A wardrobe's partition stands on its floor panel well away from the sides. This piece takes the partition's load through that panel to the room's floor.

- The partition is 18 mm thick and directly above; it brings at most 1.3 kN.
- The floor panel is 18 mm thick, with its underside 66 mm above the room's floor. Measured from mid-depth, it has holes for 4 by 50 mm screws at ±144 mm and for 8 mm dowels at ±112 mm, all on the partition's centre line.
- Front and rear plinths have their inner faces at ±252 mm.
- Two nailed glides, 15 mm across and 4 mm high, go underneath, at ±208 mm from mid-depth.
- It is out of sight, in a dry room.
- 600 a year.

Strength is no issue: 1,300 N over two glides 15 mm across (353 mm²) is 3.7 MPa, and MDF takes some 10 MPa edge-on. Spread over the 416 mm between the glides, the same load bends the strip to about 6 MPa, against a bending strength of some 20 MPa. The piece can therefore be a plain strip of the same 18 mm MDF as the boards around it, cut on the router from small remnants.

It is 62 mm high, which with the glides fills the 66 mm under the panel. At 502 mm long it leaves 1 mm to each plinth, so it never holds them apart. The 18 mm thickness gives the 15 mm glides a full seat.

The top edge has two pilot holes, 2.8 mm wide and 33 mm deep, for the 32 mm of screw that comes through the panel. Two dowel holes, 21 mm deep, place the piece before the screws go in. No edge shows, so none is banded.

CAD program (CadQuery, mm):

```python
"""Bearer."""

import cadquery as cq

T = 18
DEPTH = 556
FRONT = -DEPTH / 2
GLIDE_H = 4
PLINTH_H = 62
PLINTH_Y = FRONT + 8
BEARER_L = -2 * (PLINTH_Y + T) - 2
DOWEL_D = 8
END_DEPTH = 21
INNER_ROWS = (144, 112)     # fastener and dowel, each way from half depth
SCREW_L = 50
PILOT_D = 2.8

fastener_y, dowel_y = INNER_ROWS

# stands under the partition
result = (
    cq.Workplane("XY", origin=(0, 0, GLIDE_H))
    .box(T, BEARER_L, PLINTH_H, centered=(True, True, False))
    .faces(">Z")
    .workplane(origin=(0, 0, 0))
    .pushPoints([(0, -fastener_y), (0, fastener_y)])
    .hole(PILOT_D, SCREW_L - T + 1)
    .faces(">Z")
    .workplane(origin=(0, 0, 0))
    .pushPoints([(0, -dowel_y), (0, dowel_y)])
    .hole(DOWEL_D, END_DEPTH)
)
```
